Turning a knob raises a slider along a fixed round rack, module 1; this pinion shaft does the work and is part of the brake that holds the height. Positions run along the shaft from the middle of the rack, plus toward the knob.

- Rack pitch line 9 mm from the axis; its teeth are 6.6 mm wide there.
- Chamber round the teeth: 20.5 mm bore, up to +6. Assembly is from the minus side.
- Bronze bush, bore 8, -12 to -6, fixed in the slider. It is the brake's disc and needs a flat face on the shaft to rub on at -6.
- Washer from -14 to -12 that must turn with the shaft, then disc springs and a plain washer up to -20.6. An M4 screw in the shaft's end compresses them with up to 450 N.
- Bush, bore 8, +12.5 to +22.5.
- Knob bored 8 mm from +34, cross-pinned (3 mm) at +43.

Rack load 51 N. 400 a year.

A pitch radius of 9 mm at module 1 means 18 teeth, which need no undercut at 20 degrees. They are 20 mm over the tips and pass into the 20.5 mm chamber. I cut them on the shaft itself from C45: no key, and one piece carries the brake's clamping force. The face is 10 mm wide, more than the rack's 6.6. At 51 N a tooth sees about 51 / (6.6 × 0.31) = 25 MPa.

Beside the teeth, a 15 mm collar gives the brake its flat face at -6. It lies below the 15.5 mm tooth root, so the hob runs out over it.

The shaft is 7.95 mm. A flat 3 mm from the axis, from the end to -11, turns the washer. The end lies at -19.6, 1 mm inside the plain washer, so the M4 screw can still take up wear. At the other end the shaft stops at +52, with the cross hole at +43.

The part in CadQuery (millimetres):

```python
"""Lift pinion."""

from math import acos, cos, degrees, pi, radians, sin, tan
import cadquery as cq


def polar(r, angle):
    return r * cos(radians(angle)), r * sin(radians(angle))


PITCH = {3: 0.5, 4: 0.7, 5: 0.8, 6: 1, 7: 0.75, 8: 1.25, 12: 0.75, 16: 1.5}
LEAD_IN = 0.4
RUNNING = 0.05
DRILL_POINT = 140
TIGHT = 0.02
BACKLASH = 0.1
RACK_MODULE = 1
LIFT_TEETH, LIFT_SHAFT_D, LIFT_FACE, LIFT_COLLAR, LIFT_FLAT, LIFT_SHAFT_END, LIFT_PIN_X = 18, 8, 5, (15, 1), 3, 52, 43
LIFT_BUSH_LENGTH = 6
DRAG_WASHER = (20, 2)
DRAG_STACK = 5
DRAG_TAKE_UP = 1
THRUST_WASHER = (8.4, 16, 1.6)
LIFT_BUSH_X = -LIFT_FACE - LIFT_COLLAR[1] - LIFT_BUSH_LENGTH
DRAG_X = LIFT_BUSH_X - DRAG_WASHER[1] - DRAG_STACK
LIFT_SHAFT_START = DRAG_X - THRUST_WASHER[2] + DRAG_TAKE_UP


def turned(profile, origin=(0, 0, 0)):
    """Revolves (radius, z) corners about z."""
    return cq.Workplane("XZ", origin=origin).polyline(profile).close().revolve(360, (0, 0), (0, 1))


def core(thread):
    return round((thread - PITCH[thread]) * 10) / 10


def tapped(d, depth, at):
    """The tool for a blind tapped hole, upwards from at."""
    r, drilled = core(d) / 2, depth + 3 * PITCH[d]
    tip = drilled + r / tan(radians(DRILL_POINT / 2))
    return turned([(0, 0), (d / 2, 0), (d / 2, depth), (r, depth), (r, drilled), (0, tip)], at)


def gear(module, teeth):
    """Involute teeth of 20 degrees, the first one on +x."""
    pitch = module * teeth / 2
    base, root, tip = pitch * cos(radians(20)), pitch - 1.25 * module, pitch + module

    def half(r):
        angle = acos(min(base / r, 1))
        return degrees((pi * module - BACKLASH) / 4 / pitch + tan(radians(20)) - radians(20) - tan(angle) + angle)

    low = max(base, root + 0.35 * module)
    middle = (low + tip) / 2
    foot = half(low) + degrees(0.25 * module / root)
    step = 360 / teeth
    wire = cq.Workplane("XY").moveTo(*polar(root, -foot))
    for k in range(teeth):
        a = k * step
        wire = (
            wire.lineTo(*polar(low, a - half(low)))
            .threePointArc(polar(middle, a - half(middle)), polar(tip, a - half(tip)))
            .threePointArc(polar(tip, a), polar(tip, a + half(tip)))
            .threePointArc(polar(middle, a + half(middle)), polar(low, a + half(low)))
            .lineTo(*polar(root, a + foot))
            .threePointArc(polar(root, a + step / 2), polar(root, a + step - foot))
        )
    return wire.close()


FLAT_END = LIFT_BUSH_X + 1

d, collar = LIFT_SHAFT_D - RUNNING, -LIFT_FACE - LIFT_COLLAR[1]
r, collar_r = d / 2, LIFT_COLLAR[0] / 2

shaft = turned([
    (0, LIFT_SHAFT_START),
    (r - LEAD_IN, LIFT_SHAFT_START),
    (r, LIFT_SHAFT_START + LEAD_IN),
    (r, collar),
    (collar_r - LEAD_IN, collar),
    (collar_r, collar + LEAD_IN),
    (collar_r, -LEAD_IN),
    (collar_r - LEAD_IN, 0),
    (r, 0),
    (r, LIFT_SHAFT_END - LEAD_IN),
    (r - LEAD_IN, LIFT_SHAFT_END),
    (0, LIFT_SHAFT_END),
])
teeth = gear(RACK_MODULE, LIFT_TEETH).extrude(LIFT_FACE, both=True)
flat = (
    cq.Workplane("XY", origin=(LIFT_FLAT, 0, LIFT_SHAFT_START))
    .box(d, d, FLAT_END - LIFT_SHAFT_START, centered=(False, True, False))
)
cross_pin = (
    cq.Workplane("XZ", origin=(0, LIFT_SHAFT_D / 2, LIFT_PIN_X))
    .circle((3 - TIGHT) / 2)
    .extrude(LIFT_SHAFT_D)
)

result = (
    shaft.union(teeth)
    .cut(flat)
    .cut(tapped(4, 10, (0, 0, LIFT_SHAFT_START)))
    .cut(cross_pin)
)
```
